A rubber track is tensioned by a screw that pushes its idler wheel away from the frame. This part is the fixed stop that the screw's nut pushes against.

- It stands on top of a 60 mm wide steel beam. The beam's edges are rounded to 6 mm, so the middle 48 mm is flat.
- An M16 threaded rod passes through it lengthwise, 30 mm above the beam and central. The rod can wander a little as the idler's slide tilts in its guide.
- The nut, 24 mm across flats, bears on one face. Two upright 6 mm gussets, 32 mm apart and 52 mm high, back up the other.
- Peak push along the rod: 6.8 kN.
- Track horns pass about 100 mm above the beam.
- Exposed to mud and water. 400 pieces a year.

The nut pushes between two gussets, so the part works as a short beam across them. A flat plate is enough: 10 mm S235, laser-cut and welded to beam and gussets.

Taking the gussets' centres as supports, 38 mm apart, the bending moment is 6,800 x 38 / 4 = 65 N m. Through the hole, 38.5 mm of the plate's height remains, and at 10 mm thick that gives about 100 MPa against a yield of 235. At 6 mm it would be about 280 MPa, which is past yield.

The plate is 56 mm wide, so it stays within the beam. It reaches 4 mm past the flat on each side, and the weld fills the gap under its lower corners, which is 1.5 mm at most. It is 56 mm high, so 26 mm stands above the rod's centre and the whole nut has a seat. The 17.5 mm hole lets the M16 rod wander without binding. The two top corners are rounded to 5 mm.

The model, in CadQuery:

```python
"""Abutment.

It lies on the face that the nut bears on: +Y is upward in the product, y = 0 is the beam's top, and the rod runs along Z.
"""

import cadquery as cq

BEAM = 60
ABUTMENT_T = 10
ABUTMENT_H = 56
ABUTMENT_W = 56


def make_abutment():
    return (
        cq.Workplane("XY")
        .box(ABUTMENT_W, ABUTMENT_H, ABUTMENT_T, centered=(True, False, False))
        .edges("|Z and >Y")
        .fillet(5)
        .cut(cq.Workplane("XY").center(0, BEAM / 2).circle(17.5 / 2).extrude(ABUTMENT_T))
    )


result = make_abutment()
```
